Two jobs in a toy vehicle built on an 8 mm grid, for one part. Distances run from the grid plane 0.1 mm outside the mouth of the hole that holds it.

- **Strut pivot.** Inward: a blind 4.9 mm hole, 7 mm deep, with a 6.2 x 0.75 mm recess and a 1.1 mm long opening behind it.
- Outward: a sleeve with a cross hole at 0.2 to 7.8 mm; a spring strut's eye, 4.9 mm bore, at 8.2 to 15.8 mm; a frame block with a round 4.9 mm hole at 16.1 to 23.9 mm.
- The strut turns by about 2 degrees and presses with 4 N.
- **Screen pillar.** Inward: a 4.9 mm through hole, 7.8 mm long with a 6.2 x 0.75 mm recess at each end. Outward: a cross socket at 16.1 to 24 mm.
- Cross holes measure 4.72 mm over one pair of arms and 4.86 over the other, with 1.88 mm slots.
- Children push it in and pull it out by hand. 400,000 a year.

One end must snap into a round hole and the other must serve both as a bearing and as a key, so the part is a friction pin and a cross axle in one acetal moulding. Acetal springs at the lips and slides in the strut's eye.

The snap end is 4.96 mm, 0.06 mm tight, and 7.85 mm long. Its 5.3 mm lips open behind the hole. A 1.2 mm slot, 5.6 mm deep, and a 3 mm bore let them close on the way in. A 5.9 mm collar, 0.8 mm thick, stops in the recess, and a flat on it sinks the gate.

The axle is 23.9 mm long and 4.78 mm over its tips. That runs free in 4.9 mm and grips in 4.72 mm.

The axle is weakest at its root, where the bore ends and only the outer parts of the arms join the collar. Even with the outer end unsupported, 4 N x 12 mm on this 5.8 mm³ section gives only about 8 MPa.

CAD program (CadQuery, mm):

```python
"""Pivot pin. z = 0 is the plane from which the brief's distances run; the snap end points up z, inward, and the axle down, outward."""

import math
import cadquery as cq

PITCH = 8
DRAFT = 0.6
AXLE_D, AXLE_ARM = 4.78, 1.84  # tight in a cross hole, running in a round one; the system's fits need moulds held to 0.02
PIN_D, PIN_BORE = 4.96, 3.0  # a friction pin is 0.06 tight in the waist of its hole
COLLAR_D, COLLAR_T = 5.9, 1.6
COLLAR_FLAT = 0.4  # sinks the gate of a pin
LIP_D, LIP_L = 5.3, 0.55
SLOT_W, SLOT_L = 1.2, 5.6


def turned(points):
    """A solid of revolution about z through (radius, z) points."""
    return cq.Workplane("XZ").polyline(points).close().revolve(360, (0, 0), (0, 1))


def stub(length=1):
    """The end of a cross axle, from z = 0 down."""
    end = length * PITCH - 0.1
    cross = (
        cq.Workplane("XY")
        .rect(AXLE_D + 1, AXLE_ARM)
        .extrude(-end)
        .union(cq.Workplane("XY").rect(AXLE_ARM, AXLE_D + 1).extrude(-end))
    )
    return cq.Workplane("XY").circle(AXLE_D / 2).extrude(-end).faces("<Z").chamfer(0.7).intersect(cross)


def shank(length):
    """One side of a pin, from its collar along z. Its lips are crescents, so that they pass the hole when the slot closes."""
    end, r = length * PITCH - 0.15, PIN_D / 2
    lip = end - LIP_L
    crescents = cq.Workplane("XY").slot2D(LIP_D + 0.04, PIN_D + 0.02).extrude(end)
    slot = cq.Workplane("XZ").center(0, end).slot2D(2 * SLOT_L, SLOT_W, 90).extrude(LIP_D, both=True)
    return (
        turned([(0, 0), (r, 0), (r, lip - 0.1), (LIP_D / 2, lip), (LIP_D / 2, lip + 0.05), (r - 0.15, end), (0, end)])
        .intersect(crescents)
        .cut(slot)
    )


def pin_bore(length):
    """The hollow of a pin, widening from its collar along z."""
    end = length * PITCH
    return turned([(0, 0), (PIN_BORE / 2 - end * math.tan(math.radians(DRAFT)), 0), (PIN_BORE / 2, end), (0, end)])


def pin(above, below):
    """A friction pin along z with its collar at the origin."""
    collar = (
        cq.Workplane("XY")
        .circle(COLLAR_D / 2)
        .extrude(COLLAR_T / 2)
        .intersect(cq.Workplane("XY").center(-COLLAR_FLAT, 0).rect(COLLAR_D, 2 * COLLAR_D).extrude(COLLAR_T / 2))
    )
    return shank(above).union(collar).cut(pin_bore(above)).union(stub(below))


result = pin(1, 3)
```
